A palletizing robot stands on a four-legged welded steel stand, and this part joins one leg to the concrete floor of a wet bottling hall. The leg is a square tube, 101.6 mm across with 5 mm walls, and comes down upright on the part's middle; installers use M20 floor anchors and need room for a socket beside the leg. In the worst working stop the leg pulls up with 15 kN or presses down with 23 kN. If the robot overruns its swing, the leg also pushes sideways with 21 kN and tilts the part with 1.7 kN m. 8,000 are needed a year.

The foot has to spread a leg's load and hold it down, so a flat plate is enough. I cut it by laser from 12.7 mm S235, which welds readily to the tube and is painted with the stand.

It is 240 mm square with four 22 mm holes at 90 mm each way from the middle. Each anchor then stands more than 50 mm from the leg's corner, which leaves room for a socket.

The plate bends along the leg's face, 39 mm inside the anchors. On the pulling side two anchors carry 7.5 kN of uplift and 9.4 kN from the tilt. That gives 16.9 kN × 39.2 mm over a section modulus of 6,450 mm³, or 103 MPa, under half the yield of 235 MPa. So it needs no ribs. The corners are rounded to 12 mm.

The model, in build123d:

```python
"""Stand foot."""

import functools
import math
from build123d import *

def along_z(z, x=0, y=0, way=1):
    return Plane((x, y, z), x_dir=(1, 0, 0), z_dir=(0, 0, way))


def corners(u, v):
    return [(u, v), (-u, v), (-u, -v), (u, -v)]


FOOT_SIDE = 240
FOOT_PLATE = 12.7
ANCHOR_AT = 90


def outline(points):
    """A polygon; a third number rounds that corner."""
    turn = sum(a[0] * b[1] - a[1] * b[0] for a, b in zip(points, [*points[1:], points[0]]))
    with BuildSketch(mode=Mode.PRIVATE) as sketch:
        Polygon(*[p[:2] for p in (points if turn > 0 else points[::-1])], align=None)
        for u, v, radius in (p for p in points if len(p) > 2):
            fillet(sketch.vertices().sort_by_distance((u, v, 0))[0], radius)
    return sketch.face()


def oblong(width, height, radius=0, at=(0, 0)):
    return outline([(at[0] + u, at[1] + v, radius)[: 3 if radius else 2] for u, v in corners(width / 2, height / 2)])


def disc(d, at=(0, 0)):
    return Face(Wire.make_circle(d / 2, along_z(0, *at)))


@functools.cache
def drill_shape(d, depth, tap, tap_depth, flat):
    point = 0 if flat else d / 2 / math.tan(math.radians(59))
    mouth = [(tap / 2, 0), (tap / 2, tap_depth), (d / 2, tap_depth)] if tap else [(d / 2, 0)]
    return Solid.revolve(Plane.XZ * outline([(0, 0), *mouth, (d / 2, depth), (0, depth + point)]), 360, Axis.Z)


def drill(holes):
    add([Plane(h.at, z_dir=h.along).location * drill_shape(*h[2:7]) for h in holes], mode=Mode.SUBTRACT)


shape = oblong(FOOT_SIDE, FOOT_SIDE, 12)
thick = FOOT_PLATE
cutouts = [disc(22, at) for at in corners(ANCHOR_AT, ANCHOR_AT)]
holes = ()

with BuildPart() as piece:
    with BuildSketch():
        add(shape)
        for cutout in cutouts:
            add(cutout, mode=Mode.SUBTRACT)
    extrude(amount=thick)
    if holes:
        drill(holes)

result = piece.part
```
